- Passes a spring's force to the cam of a hinged lid, inside a hollow stainless post.
- Datum: hinge pin axis, mm below it.
- Cam: two cheeks 6 wide with an 8 gap between; smallest radius 4. The contact moves from 10.7 (lid open) through 10.1 (at 100°) to 20 (shut) and wanders off the post's axis, at most by 9.5, when it is 17.1 below the pin.
- Spring: 23 outside, 13.8 inside, foot at 120.5; 93.8 long at 920 N, 84.5 long at 1,390 N.
- A flat bar 7.8 × 9 runs down the axis through everything. At 9.8 it widens on one side, through a fillet of 3, to a shoulder that reaches 15 off the axis.
- Post: 304, bore 26 beginning about 20 below the pin; above it a slot 21.2 wide between two ears.
- Hand-operated, greased once, no service for years.
- Two per machine.

An off-centre push is what could jam this part. At worst the cam bears with 1,240 N, 9.5 mm off the axis, or 11.8 N m of tilt. I make it a long bucket over the spring: 92 mm, of which about 88 mm is guided, so the tilt presses each end on the bore with only 11.8/0.088 = 134 N. As the lid opens, the cam also drags the face the same way: at a greased friction of 0.12 that is 0.12 × 1,240 = 149 N, 4 mm above the bore, which makes about 290 N at the upper end and 141 N at the lower. Their friction, 0.12 × 431 = 52 N, is far below the spring's push, so the part doesn't jam.

It runs at 25.88 mm in the 26 mm bore. The skirt is bored 23.5 mm to clear the spring. Spring length and cam position leave 16 mm for the solid crown.

On the 4 mm nose, 1,390 N over 11.8 mm of width makes about 1,040 MPa, so the face needs a hard case on a tough core: 16MnCr5, turned, case-hardened and ground. Plain steel would gall in a 304 bore; hard chrome and grease prevent that.

The upper 14 mm has flats 20.8 mm apart, which run between the post's ears and keep the part from turning. A slot of 8.2 × 18.5 mm through the crown lets the hanging bar and the fillet under its shoulder pass.

The part in FreeCAD (millimetres):

```python
"""Tappet."""

import FreeCAD as App
import Part
from FreeCAD import Vector

ARM = 20
ARM_SLOT = ARM + 1.2
POST_BORE = 26
TAPPET_D, TAPPET_L, TAPPET_CROWN, TAPPET_BORE = POST_BORE - 0.12, 92, 16, 23.5
TAPPET_FLATS, TAPPET_NECK, TAPPET_SLOT = ARM_SLOT - 0.4, 14, (8.2, 18.5)


def disc(diameter, low, high):
    return Part.makeCylinder(diameter / 2, high - low, Vector(0, 0, low))


def slab(size, low, high, radius=0, x=0):
    width, depth = size
    box = Part.makeBox(width, depth, high - low, Vector(x - width / 2, -depth / 2, low))
    if radius:
        upright = [e for e in box.Edges if e.BoundBox.ZLength > (high - low) / 2]
        box = box.makeFillet(radius, upright)
    return box


def make_tappet():
    """A greased bucket over the spring; z = 0 on the hardened face that bears on the cam. Its flats run between the post's ears."""
    tappet = disc(TAPPET_D, -TAPPET_L, 0)
    rims = [e for e in tappet.Edges if isinstance(e.Curve, Part.Circle)]
    tappet = tappet.makeChamfer(0.3, rims)
    tappet = tappet.cut(disc(TAPPET_BORE, -TAPPET_L, -TAPPET_CROWN))
    for side in (1, -1):
        x = side * (TAPPET_FLATS / 2 + 5)
        tappet = tappet.cut(slab((10, TAPPET_D), -TAPPET_NECK, 0, x=x))
    tappet = tappet.cut(slab(TAPPET_SLOT, -TAPPET_CROWN, 0, 3))
    return tappet.removeSplitter()


result = make_tappet()
Part.show(result)
```
